This rear half of a drive's keypad closes the housing behind its circuit board and holds the keypad in a recess, from which it must come out by hand without tools. The recess is 83.6 x 99.6 at its mouth and 20 deep. From its floor and centre, its side walls have ledges 12.7 forward, over windows 14 high centred 8.5 below the middle, with finger hollows beside them, 26 high, whose floors lie 14.5 forward and reach 46.4 from the middle; a connector shell, 17.7 x 9.2, comes through the floor 32 below the middle. Four beads on the side walls, 38 above and below the middle, centre the keypad and narrow the recess to 83.1 at 10 forward. The front half and the board meet this part 10 forward, with four 2.2 mm screws at ±33.5 and ±43, and the front half is set back to 38.3 from the middle over 26 mm of height at the ledges; 20,000 are needed a year.

Squeezing two spring arms is the plainest way to free a keypad by hand, and moulding them into the shell saves separate catches. PC-ABS V0 is springy enough for that and resists flame.

The shell is 82.8 x 98.8, 0.4 smaller than the recess's mouth all round, with 2 mm walls; the beads leave it 0.15 at each side, which keeps both barbs on their ledges. Each arm is 24 wide and 1.2 thick, grows from the floor and runs forward to the keypad's face, where a bowed grip meets the finger. Its barb, 1 mm proud and 12 wide, catches about 0.6 behind the ledge.

The front half leaves 1.8 behind the arm. If the tip moves 1.7 over a free length of 16, the strain is 1.5 × 1.2 × 1.7 / 16² = 1.2%, which can be repeated often.

Four bosses sink the screw heads 7.7 deep, so short screws do. The connector's opening clears its shell by 0.5.

CAD program (FreeCAD, mm):

```python
"""Keypad back, drawn where it sits in the drive: X across, Y up, Z forward.

The middle of the recess's floor is at (0, 240.7, 169).
"""

from math import asin, cos, degrees, radians, sin, sqrt, tan
import FreeCAD as App
import Part
from FreeCAD import Vector

SIDES = (-1, 1)
DRAFT = 0.6
SIDE_DRAFT = 1
ROOT_R = 0.5
FINE_R = 0.4
SLIP_PLAY = 0.2
BARB_L, BARB_LAND, BARB_PLAY, ARM_TAPER = 3, 0.5, 0.25, 0.2  # of snap arms
COVER_Z = 189
KEYPAD_W = 82.8
KEYPAD_H = 98.8
KEYPAD_Y = 240.7
KEYPAD_R = 3.2
KEYPAD_EDGE = 1
KEYPAD_BACK, KEYPAD_SPLIT, KEYPAD_WALL, KEYPAD_HOLE = 169, 179, 2, 2.4
KEYPAD_SCREWS = [(a * 33.5, KEYPAD_Y + b * 43) for a in SIDES for b in SIDES]
BACK_BOSS = 9
HEAD_WELL = 5.4
HEAD_WELL_Z = 176.7
CATCH_Y, CATCH_W, CATCH_NOTCH, CATCH_GAP_X, GRIP_X, GRIP_END_X, GRIP_Z = 232.2, 24, 26, 38.3, 43.8, 41.9, 185
CATCH_X = 41.3
CATCH_T = 1.2
CATCH_BARB = 1
BARB_W = 12
LEDGE_Z = 181.7
DSUB_AT = (0, 208.7)
DSUB_MOUTH = (16.9, 8.35)
DSUB_R = 2.5
DSUB_SLANT = 10
DSUB_WALL = 0.4


def lean(length, angle):
    return length * tan(radians(angle))


def outline(w, h, r, at=(0, 0)):
    """A rounded rectangle, as its corner arcs: centre x, y, radius, start and end angle."""
    x, y = w / 2 - r, h / 2 - r
    corners = [(x, y), (-x, y), (-x, -y), (x, -y)]
    return [(at[0] + cx, at[1] + cy, r, 90 * k, 90 * k + 90) for k, (cx, cy) in enumerate(corners)]


def symmetric(half):
    """The points of a right half, followed by their mirror images."""
    return [*half, *((-x, y) for x, y in reversed(half))]


def rim(arcs, z, inset=0):
    """The edges of a profile at height z, set inward: its arcs and the lines that join them."""
    points = []
    for x, y, r, start, end in arcs:
        r += -inset if end > start else inset
        points.append([Vector(x + r * cos(radians(a)), y + r * sin(radians(a)), z)
                       for a in (start, (start + end) / 2, end)])
    edges = []
    for arc, following in zip(points, points[1:] + points[:1]):
        edges.append(Part.Arc(*arc).toShape())
        if arc[2].distanceToPoint(following[0]) > 1e-6:
            edges.append(Part.LineSegment(arc[2], following[0]).toShape())
    return edges


def prism(arcs, z0, z1, draft):
    """A solid from z0 to z1 on a profile of tangent arcs and lines; it narrows by the draft on the way."""
    foot, far = rim(arcs, z0), rim(arcs, z1, lean(abs(z1 - z0), draft))
    faces = [Part.Face(Part.Wire(foot)), Part.Face(Part.Wire(far))]
    for low, high in zip(foot, far):
        a, b = [v.Point for v in low.Vertexes]
        d, c = [v.Point for v in high.Vertexes]
        if isinstance(low.Curve, Part.Circle):
            angle = degrees(low.LastParameter - low.FirstParameter)
            faces.append(Part.LineSegment(a, d).toShape().revolve(low.Curve.Center, low.Curve.Axis, angle))
        else:
            faces.append(Part.Face(Part.makePolygon([a, b, c, d, a])))
    solid = Part.makeSolid(Part.makeShell(faces))
    if solid.Volume < 0:
        solid.reverse()
    return solid


def along(points, y0, y1):
    """Extrudes a cross-section (X, Z) from y0 to y1."""
    corners = [Vector(x, y0, z) for x, z in points]
    return Part.Face(Part.makePolygon(corners + corners[:1])).extrude(Vector(0, y1 - y0, 0))


def keypad_outline(grow):
    return outline(KEYPAD_W + 2 * grow, KEYPAD_H + 2 * grow, KEYPAD_R + grow, (0, KEYPAD_Y))


def barrel(end_x, crown_x, height):
    """A band across the keypad at its catches, with a bowed end."""
    rise = COVER_Z - KEYPAD_BACK
    inset = lean(rise, DRAFT)
    bow = crown_x - end_x
    r = (bow ** 2 + (height / 2) ** 2) / (2 * bow)
    centre = Vector(crown_x - r, CATCH_Y, KEYPAD_BACK)
    end = Part.makeCone(r, r - inset, rise, centre)
    end.rotate(centre, Vector(0, 0, 1), 180)  # keeps the seam off the crown
    low, top = CATCH_Y - height / 2, CATCH_Y + height / 2
    band = Part.Face(Part.makePolygon([
        Vector(centre.x, low, KEYPAD_BACK), Vector(centre.x, top, KEYPAD_BACK),
        Vector(centre.x, top - inset, COVER_Z), Vector(centre.x, low + inset, COVER_Z),
        Vector(centre.x, low, KEYPAD_BACK)])).extrude(Vector(r + 5, 0, 0))
    return end.common(band)


def dsub_shell(size, grow, z0, z1):
    r, h = DSUB_R + grow, size[1] / 2 + grow
    corner = size[0] / 2 - DSUB_R + lean(r, 45 + DSUB_SLANT / 2)
    points = [Vector(DSUB_AT[0] + x, DSUB_AT[1] + y, z0)
              for x, y in symmetric([(corner - lean(2 * h, DSUB_SLANT), -h), (corner, h)])]
    body = Part.Face(Part.makePolygon(points + points[:1])).extrude(Vector(0, 0, z1 - z0))
    return body.makeFillet(r, [e for e in body.Edges if e.BoundBox.ZLength > (z1 - z0) / 2])


def catch_notches(grow):
    """Where the keypad's rim is set back for its catches."""
    depth = KEYPAD_W / 2 - CATCH_GAP_X
    return [outline(4 * depth + 2 * grow, CATCH_NOTCH + 2 * grow, KEYPAD_EDGE, (s * (KEYPAD_W / 2 + depth), CATCH_Y))
            for s in SIDES]


def around_boss(x, y):
    """The arcs by which the room passes a boss that joins the end wall."""
    s, turn = (1, 0) if y > KEYPAD_Y else (-1, 180)
    r = 2 * FINE_R
    reach = BACK_BOSS / 2 + r
    rise = KEYPAD_H / 2 - KEYPAD_WALL - r - abs(y - KEYPAD_Y)
    run = sqrt(reach ** 2 - rise ** 2)
    angle = degrees(asin(rise / reach))
    return [(x + s * run, y + s * rise, r, turn + 90, turn + 180 + angle),
            (x, y, BACK_BOSS / 2, turn + angle, turn - 180 - angle),
            (x - s * run, y + s * rise, r, turn - angle, turn + 90)]


floor, inner, catch = KEYPAD_BACK + KEYPAD_WALL, CATCH_X - CATCH_T, LEDGE_Z - BARB_PLAY
arm = [(inner, floor), (CATCH_GAP_X, floor), (CATCH_GAP_X, KEYPAD_BACK), (CATCH_X, KEYPAD_BACK), (CATCH_X, GRIP_Z), (GRIP_X, GRIP_Z + KEYPAD_EDGE),
       (GRIP_X, COVER_Z - KEYPAD_EDGE), (CATCH_X, COVER_Z), (inner + ARM_TAPER, COVER_Z)]
barb = [(CATCH_X, catch - BARB_L), (CATCH_X + CATCH_BARB, catch - BARB_LAND), (CATCH_X + CATCH_BARB, catch), (CATCH_X, catch)]

right = along(arm, CATCH_Y - CATCH_W / 2, CATCH_Y + CATCH_W / 2)
bends = [Vector(x, CATCH_Y, z) for x, z in (arm[0], arm[4])]
right = right.makeFillet(ROOT_R, [e for e in right.Edges if any(e.CenterOfMass.distanceToPoint(p) < 0.01 for p in bends)])
right = right.fuse(along(barb, CATCH_Y - BARB_W / 2, CATCH_Y + BARB_W / 2)).removeSplitter()
right = right.common(barrel(GRIP_END_X, GRIP_X + SLIP_PLAY / 2, CATCH_W))
left = right.mirror(Vector(0, 0, 0), Vector(1, 0, 0))

# the bosses join the end walls
corners = keypad_outline(-KEYPAD_WALL)
room = prism([corners[0], *around_boss(*KEYPAD_SCREWS[3]), *around_boss(*KEYPAD_SCREWS[1]), corners[1],
              corners[2], *around_boss(*KEYPAD_SCREWS[0]), *around_boss(*KEYPAD_SCREWS[2]), corners[3]],
             KEYPAD_SPLIT, floor, SIDE_DRAFT)
room = room.makeFillet(ROOT_R, [e for e in room.Edges if e.BoundBox.ZMax < floor + 0.1])

shell = prism(keypad_outline(0), KEYPAD_SPLIT, KEYPAD_BACK, SIDE_DRAFT)
shell = shell.cut(room)
for notch in catch_notches(0):
    shell = shell.cut(prism(notch, KEYPAD_SPLIT, floor, SIDE_DRAFT))
shell = shell.multiFuse([right, left]).removeSplitter()

for x, y in KEYPAD_SCREWS:
    depth = HEAD_WELL_Z - KEYPAD_BACK
    well = Part.makeCone(HEAD_WELL / 2, HEAD_WELL / 2 - lean(depth, SIDE_DRAFT), depth, Vector(x, y, KEYPAD_BACK))
    well = well.makeFillet(FINE_R, [e for e in well.Edges if e.BoundBox.ZMin > HEAD_WELL_Z - 0.1])
    shell = shell.cut(well)
    shell = shell.cut(Part.makeCylinder(KEYPAD_HOLE / 2, KEYPAD_SPLIT - KEYPAD_BACK, Vector(x, y, KEYPAD_BACK)))
shell = shell.cut(dsub_shell(DSUB_MOUTH, DSUB_WALL + ROOT_R, KEYPAD_BACK, floor))

result = shell.removeSplitter()
Part.show(result)
```
